A 6 kg touch display turns by hand on top of our cart, and this is the pivot it turns on. 40 a year.

Heights are from the underside of the lower support. Two fixed arms have 25 mm bores, from 0 to 20 and from 65 to 85 mm. A nylon-tipped M5 screw in the upper arm, at 75 mm, brakes the swivel. It must also keep the display from being lifted out, and must not mar the running surface. A 6 mm stainless plate that carries the display lies at 90 to 96 mm; it has a 25.2 mm hole and is welded on. It turns on an acetal washer that lies on the upper arm, at 85 to 90 mm, has a 25.3 mm hole and carries the display's weight.

The display's leads, 6, 4 and 4 mm thick, pass through the pivot, which needs a free way of at least 15 mm. Design for a person leaning on the display's top with 100 N, 237 mm above the upper support's middle, plus 5 N m from the display's own weight.

The leads want a tube, and the plate is stainless, so I turn the post from 304 tube, which welds to it without a coating to burn.

It is 24.9 mm across, 0.1 mm under the bores, with an 18 mm bore for the leads. It runs from 3 mm under the lower support to 6 mm above the plate, 105 mm in all, so there is an edge to weld against.

At 75 mm I turn a groove 6 mm wide and 1 mm deep. The brake screw bears in it, so its marks stay below the running surface and its tip keeps the post from lifting. The groove is also the weakest section, 22.9 mm outside and 18 mm inside, with a section modulus of 729 mm³. The load there is 100 N x 0.237 m + 5 = 29 N m, or 39 MPa, which is low for 304. The lower end is chamfered to enter the bores. The bore's edges are rounded to 1 mm at both ends, because the leads bend there and would rub on square edges as the display turns.

The part in CadQuery (millimetres):

```python
"""Display post. Hollow for the display's leads, with a groove for the brake screw.
z is the height above the floor; the lower support's underside lies at z = 1045."""

import cadquery as cq

POST_D = 25
POST_BORE = 18
POST_ARM_Z = (1045, 1110)
POST_ARM_T = 20
POST_PLAY = 0.1
YOKE_Z = 1135
YOKE_T = 6


def turned(*profile):
    """A solid of revolution about z, from (radius, z) corners."""
    return cq.Workplane("XZ").polyline(profile).close().revolve(360, (0, 0, 0), (0, 1, 0))


r, low, groove = (POST_D - POST_PLAY) / 2, POST_ARM_Z[0] - 3, POST_ARM_Z[1] + POST_ARM_T / 2

post = (
    turned(
        (POST_BORE / 2, low),
        (r - 1, low),
        (r, low + 1),
        (r, groove - 3),
        (r - 1, groove - 3),
        (r - 1, groove + 3),
        (r, groove + 3),
        (r, YOKE_Z + YOKE_T + 6),
        (POST_BORE / 2, YOKE_Z + YOKE_T + 6),
    )
    .edges("%CIRCLE")
    .edges(cq.selectors.RadiusNthSelector(0))
    .fillet(1)  # both ends of the bore, where the leads bend
)

result = post
```
